Motors and servo drives sit on the back of an upright carriage plate that travels along a field gantry. They need a roof against rain and sun. Heights are from the top of the bridge, widths from the carriage's middle, depths from the plate's rear face.

- Equipment reaches 398 mm deep; the servo drives reach 397 mm high with their feet
- A 22 mm conduit comes out at 415 mm to one side, 300 mm high; it should be covered too
- A cable chain leaves sideways below, its top at 155 mm, and must pass freely
- The front is closed by a 3 mm gable, cut to match the roof and joined to it; its M6 screws sit at a height of 432 mm
- The whole hood lifts off for service, by one person
- Two a year

One sheet with two bends covers everything. The flat top is 790 mm wide at a height of 460 mm, which leaves room for the gable's screws below it. From there both sides slope down at about 51° to 595 mm from the middle, well past the conduit.

The slopes end at a height of 213 mm, 58 mm over the chain. They shed water outward, and as folded edges they stiffen a roof that hangs from the gable alone.

The sheet is 420 mm deep. Starting behind the gable, it ends 25 mm past the longest motor.

I choose 3 mm aluminium 5052, which bends well at an inside radius of 6 mm. The roof weighs about 4.8 kg; in steel of the same thickness it would be 14 kg, too much to lift off overhead. A laser cuts the blank and a press brake folds it, with no tool to pay for.

The model, in CadQuery:

```python
"""Hood roof. x is measured from the carriage's middle, y upward from the top of the bridge. z = 0 is the gable's rear face, 3 mm behind the plate's, and the sheet runs backward from it, toward -z."""

import math

import cadquery as cq

PLATE_W = 790
HOOD_TOP = 460
HOOD_TIP = (595, 215)
HOOD_D = 420
HOOD_T = 3


def mirrored(half):
    """The points of a right half, then those of the left."""
    return half + [(-x, y) for x, y in reversed(half) if x]


# The angle of each bend, and the sheet's outside and inside from tip to tip
bend = math.atan2(HOOD_TOP - HOOD_TIP[1], HOOD_TIP[0] - PLATE_W / 2)
outside = mirrored([HOOD_TIP, (PLATE_W / 2, HOOD_TOP)])
inside = mirrored([
    (HOOD_TIP[0] - HOOD_T * math.sin(bend), HOOD_TIP[1] - HOOD_T * math.cos(bend)),
    (PLATE_W / 2 - HOOD_T * math.tan(bend / 2), HOOD_TOP - HOOD_T),
])

result = (
    cq.Workplane("XY")
    .polyline(outside + inside[::-1])
    .close()
    .extrude(-HOOD_D)
    # Inside of the bends, then the outside
    .edges("|Z").edges(">>Y[-2]").fillet(2 * HOOD_T)
    .edges("|Z").edges(">Y").fillet(3 * HOOD_T)
)
```
